In a small wind turbine, each blade of 1.2 mm aluminium sheet is held near its lower inner corner by an M6 stud in a cast aluminium arm, and needs a piece between them that spreads the load and gives the arm a flat seat. Measured from the centre of the arm's flat, 14 mm round seat, square to the stud, the sheet's inside lies 4.2 mm out; there it leans 3°, so that the gap widens toward the sheet's free edge, some 30 mm to the left seen from outside, and 1.5°, so that it widens upward, and it is straight upward but hollow across, with a radius of about 60 mm at the stud and 50 mm some 12 mm nearer that edge. The joint carries about 200 N in any direction at overspeed, outdoors from −20 to +40 °C, and 4,000 are needed a year.

The gap to fill is flat on one side, and curved and leaning on the other. Milling that face 4,000 times a year would be slow, so I die cast it in A380.

The piece is 4 mm thick at the stud, which leaves 0.2 mm for glue. It is 56 mm long but only 26 mm wide, because the sheet is straight upward and curls across. At 40 mm the curve alone would use up 3.8 of the 4 mm. The bond covers some 1,180 mm², so it carries 200 / 1,180 = 0.17 MPa.

The face has one radius, 54 mm, between the sheet's tight and open parts, and the glue fills the difference. Because of the lean, the saddle fits only one way up. Its outline and hole don't show which: they are the same either way, and glued in upside down its face would stand 6° askew across and 3° upward. So an arrowhead in the back points up. It is sunk 0.3 mm, 20 mm above the hole's centre, where it clears the arm's seat and can still be seen after gluing.

Outline and hole both have 10° of draft toward the face, so the back can lie on the parting line. The hole, 7 mm at the back, clears the stud.

The model, in build123d:

```python
"""Bottom saddle."""

import math
from build123d import *


class Stud:
    """Its place on the blade's outside, its axis, its saddle's thickness, and how deep it sits in the arm."""
    def __init__(self, radius, angle, z, heading, rise, saddle_t, depth):
        self.radius, self.angle, self.z = radius, angle, z
        self.heading, self.rise = heading, rise
        self.saddle_t, self.depth = saddle_t, depth


class Saddle:
    """Its radius is that of the face that follows the blade."""
    def __init__(self, wide, long, radius):
        self.wide, self.long, self.radius = wide, long, radius


ARM_PITCH = 321
ARM_TURNS = (0, 44, 93, 145)
TIP_STUD = Stud(radius=259, angle=0, z=0, heading=-16, rise=10.5, saddle_t=2, depth=12.5)
HUB_STUD = Stud(radius=69, angle=207, z=-8, heading=164, rise=7.5, saddle_t=4, depth=11.5)
INNER_EDGE = ((167, 6, 43), (165, 6.5, 28), (164, 7.5, 19), (164, 9.5, 32))  # at each arm, from the lowest: heading and rise of the sheet's normal at the stud, and the degrees it curls on to its edge
OUTER_EDGE = ((-16, 10, 8), (-16, 10.5, 8), (-16, 10.5, 10), (-16, 10.5, 6))
INNER_SADDLES = (Saddle(26, 56, 54), Saddle(26, 56, 47), Saddle(26, 56, 56), Saddle(24, 56, 30))  # from the lowest arm
SADDLE_DRAFT = 10
SADDLE_HOLE_D = 7
ARROW_Y, ARROW_W, ARROW_H, ARROW_SUNK = 20, 8, 7, 0.3  # an arrowhead in the back shows which end is up; its middle lies so far above the hole's
LEVELS = range(len(ARM_TURNS))
ON_BASE = (Align.CENTER, Align.CENTER, Align.MIN)


def polar(radius, angle, z=0):
    return Vector(radius * math.cos(math.radians(angle)), radius * math.sin(math.radians(angle)), z)


def heading(angle, rise=0):
    return polar(math.cos(math.radians(rise)), angle, math.sin(math.radians(rise)))


def facing(origin, angle, rise=0):
    """The plane at origin whose normal has that heading and rise."""
    return Plane(origin, x_dir=heading(angle + 90), z_dir=heading(angle, rise))


def stud_plane(stud):
    return facing(polar(stud.radius, stud.angle, stud.z), stud.heading, stud.rise)


def blade_fixings():
    """For each of a blade's eight holes: the plane square to its stud, and the plane of the sheet's outside."""
    return [tuple(Plane(Location((0, 0, ARM_PITCH * k), ARM_TURNS[k]) * plane.location) for plane in (stud_plane(stud), facing(stud_plane(stud).origin, way, rise)))
            for stud, rows in ((HUB_STUD, INNER_EDGE), (TIP_STUD, OUTER_EDGE)) for k, (way, rise, _) in enumerate(rows)]


def make_saddle(size, stud, fixing):
    """Its flat back lies on z = 0, square to the stud; its face leans and curves as the blade does there."""
    square, sheet = fixing
    face = Pos(0, 0, stud.saddle_t) * square.location.inverse() * sheet.location
    high = 2 * stud.saddle_t
    with BuildPart() as saddle:
        with BuildSketch():
            SlotOverall(size.long, size.wide, rotation=90)
        extrude(amount=high, taper=SADDLE_DRAFT)
        with Locations(face * Pos(0, 0, -size.radius)):
            Cylinder(size.radius, 2 * size.long, rotation=(90, 0, 0), mode=Mode.INTERSECT)
        Cone(SADDLE_HOLE_D / 2, SADDLE_HOLE_D / 2 + high * math.tan(math.radians(SADDLE_DRAFT)), high, align=ON_BASE, mode=Mode.SUBTRACT)
    return saddle.part


def make_inner_saddle(level):
    with BuildPart() as saddle:
        add(make_saddle(INNER_SADDLES[level], HUB_STUD, blade_fixings()[level]))
        with BuildSketch():  # +y is up
            Polygon((-ARROW_W / 2, ARROW_Y - ARROW_H / 2), (ARROW_W / 2, ARROW_Y - ARROW_H / 2), (0, ARROW_Y + ARROW_H / 2), align=None)
        extrude(amount=ARROW_SUNK, taper=SADDLE_DRAFT, mode=Mode.SUBTRACT)
    return saddle.part


result = [make_inner_saddle(level) for level in list(LEVELS)[0:1]][0]
```
